A force sensor in a robot's head has two plates with six springs between them. This is the plate on the tool's side; we need 400 a year. Angles and circles are from its centre.

The springs are heat-treatable alloy steel and end in tenons 4 mm (radial) by 6 mm, 3 mm long, at a radius of 29 mm from 15° on. The tool flange lies flat on the outer face, with four M4 screws on a 44 mm circle from 22.5° and two 3 mm dowels at 67.5° and 247.5°.

Four overload posts are pressed in from the outer face on a 77 mm circle at 45°, 135°, 225° and 315°. Their heads, 11 mm across and 1.5 mm high, seat on that face and lie in pockets of the flange; their shanks are 8.02 mm and each may carry 500 N along its axis. The other plate's screws, with 7 mm heads on an 80 mm circle at 0°, 90°, 180° and 270°, must go in past this plate. All of it sits in a 90 mm bore. The posts' gaps are 0.2 mm, so the outer face must be true to about 0.02 mm.

Springs and plate have to act as one piece, or friction between them would spoil the reading. The plate is therefore of the same 42CrMo4 and is welded to the tenons. Flat sheet with many openings suits laser cutting at 400 a year.

Welding and hardening warp it, so it starts as 5 mm sheet and its outer face is ground to leave 4.5 mm. The tenons are 3 mm long, so the welds stay below that face. Their slots are 4.2 × 6.2 mm. The dowel and post holes are finished after hardening too.

The disc is 71 mm across. The other plate's screw heads come in to a radius of 36.5 mm, so they pass its 35.5 mm edge with 1 mm to spare. Only at the four posts does it reach further, with ears 12 mm wide that end at a radius of 44.5 mm, inside the bore. The middle has a 34 mm hole.

CAD program (CadQuery, mm):

```python
"""Lower sensor plate. z = 0 is the springs' side; the ground outer face is on top, and angles run counterclockwise as seen from the tool."""

import cadquery as cq

BOLT_TURN = 22.5  # the tool flange's first screw; its first dowel stands 45 degrees further on
DOWEL = 3
SENSOR_PLATE = 4.5
LOOPS = 6
LOOP_RADIUS = 29
LOOP_TURN = 15
LOOP_THICK = 4
TENON = 6
LOWER_CIRCLE = 44
SENSOR_SCREWS = 4
SENSOR_SCREW = 4
LOWER_PLATE = (71, 34)
STOPS = 4
STOP_CIRCLE = 77
STOP_TURN = 45
STOP = 8
STOP_EAR = 12

d, bore = LOWER_PLATE

plate = (
    cq.Workplane("XY")
    .circle(d / 2)
    .circle(bore / 2)
    .extrude(SENSOR_PLATE)
    .polarArray(STOP_CIRCLE / 2 - STOP_EAR / 2, STOP_TURN, 360, STOPS)
    .slot2D(2 * STOP_EAR, STOP_EAR)
    .extrude(SENSOR_PLATE)
)

plate = (
    plate.faces(">Z")
    .workplane(origin=(0, 0, SENSOR_PLATE))
    .polarArray(LOOP_RADIUS, LOOP_TURN, 360, LOOPS)
    .rect(LOOP_THICK + 0.2, TENON + 0.2)
    .cutThruAll()
    .polarArray(LOWER_CIRCLE / 2, BOLT_TURN, 360, SENSOR_SCREWS)
    .hole(SENSOR_SCREW)
    .polarArray(LOWER_CIRCLE / 2, BOLT_TURN + 45, 360, 2)
    .hole(DOWEL + 0.05)
    .polarArray(STOP_CIRCLE / 2, STOP_TURN, 360, STOPS)
    .hole(STOP)
)

result = plate
```
